Where a flat lead of three 1.2 mm cores leaves a small servo, something must keep a 20 N tug and repeated bending away from the solder joints inside. It sits in an opening of 4.8 x 2.4 mm, formed by two rigid case parts that close on it from above and below over a depth of 1.9 mm from the outer face. Inside, a circuit board begins 3.2 mm from that face; outside, it should stay within 6 mm so that the mounting ears still reach further. Dust must stay out, and 200,000 are needed a year.

The case closes on this part, so a soft one can seal the opening and grip the lead at once. I mould it in TPE.

The neck is 5.1 x 2.7 mm, 0.15 mm oversize on every side of its opening. It is also 0.15 mm shorter than the opening is deep, so collar and flange pull tight against both faces. The flange is 6.2 x 3.4 mm and 0.9 mm thick, too large to pull through, and once fitted ends 0.4 mm short of the board.

The way for the lead is 3.5 x 1.1 mm, 0.1 mm under the lead's size. Two ridges above and two below, 0.15 mm high, lie in the clamped neck, where the case drives them into the insulation. Outside, a sleeve reaches 5.1 mm and spreads the bend.

The mould parts on the middle plane. A blade on a slide forms the way, and the soft ridges strip off it.

The model, in build123d:

```python
"""Lead boot. Its origin is the middle of the face that lies against the outside of the end wall."""

from build123d import *

EDGE = 0.1
CORE_D = 1.2
BOOT_COLLAR, BOOT_COLLAR_L = (6.0, 3.2), 1.3
BOOT_ROOT, BOOT_TIP, BOOT_L = (4.9, 2.4), (5.1, 2.8), 5.1
BOOT_R, BOOT_CREASE = 0.3, 0.08  # its sides rise to a crease where its mould parts
BOOT_NOTCH, BOOT_FLANGE, BOOT_FLANGE_L = (4.8, 2.4), (6.2, 3.4), 0.9
BOOT_SQUEEZE, BOOT_GRIP = 0.15, 0.1  # the boot is this tight in its notch, and on the lead
JAW_L, BITE_H, BITE_W, BITE_PITCH = 1.9, 0.15, 0.5, 0.9  # case and cover clamp the boot's neck over this length, and drive two ridges in it into the lead's insulation


def boot_section(width, height):
    with BuildSketch() as section:
        side, top = width / 2 - BOOT_CREASE, height / 2
        Polygon((width / 2, 0), (side, top), (-side, top), (-width / 2, 0), (-side, -top), (side, -top), align=None)
        fillet(section.vertices().filter_by(lambda v: abs(v.Y) > EDGE), BOOT_R)
    return section.sketch


def make_lead_way():
    """The way for the lead through the boot, with two ridges above and below in the neck."""
    height = CORE_D - BOOT_GRIP
    with BuildPart() as way:
        with BuildSketch(Plane.YZ):
            SlotOverall(3 * CORE_D - BOOT_GRIP, height)
        extrude(amount=BOOT_L, both=True)
        with BuildSketch(Plane.XZ), Locations(((BOOT_SQUEEZE - JAW_L) / 2, 0)), GridLocations(BITE_PITCH, height, 2, 2):
            Ellipse(BITE_W / 2, BITE_H)
        extrude(amount=2 * CORE_D, both=True, mode=Mode.SUBTRACT)
    return way.part


with BuildPart() as boot:
    with BuildSketch(Plane.YZ):
        add(boot_section(*BOOT_COLLAR))
    extrude(amount=BOOT_COLLAR_L)
    fillet(boot.faces().sort_by(Axis.X)[-1].edges(), 0.25)
    for x, size in ((BOOT_COLLAR_L, BOOT_ROOT), (BOOT_L, BOOT_TIP)):
        with BuildSketch(Plane.YZ.offset(x)):
            add(boot_section(*size))
    loft(ruled=True)
    fillet(boot.faces().sort_by(Axis.X)[-1].edges(), 0.25)
    with BuildSketch(Plane.YZ):
        RectangleRounded(*(side + 2 * BOOT_SQUEEZE for side in BOOT_NOTCH), BOOT_R)
    extrude(amount=BOOT_SQUEEZE - JAW_L)
    with BuildSketch(Plane.YZ.offset(BOOT_SQUEEZE - JAW_L)):
        RectangleRounded(*BOOT_FLANGE, BOOT_R)
    extrude(amount=-BOOT_FLANGE_L)
    add(make_lead_way(), mode=Mode.SUBTRACT)

result = boot.part
```
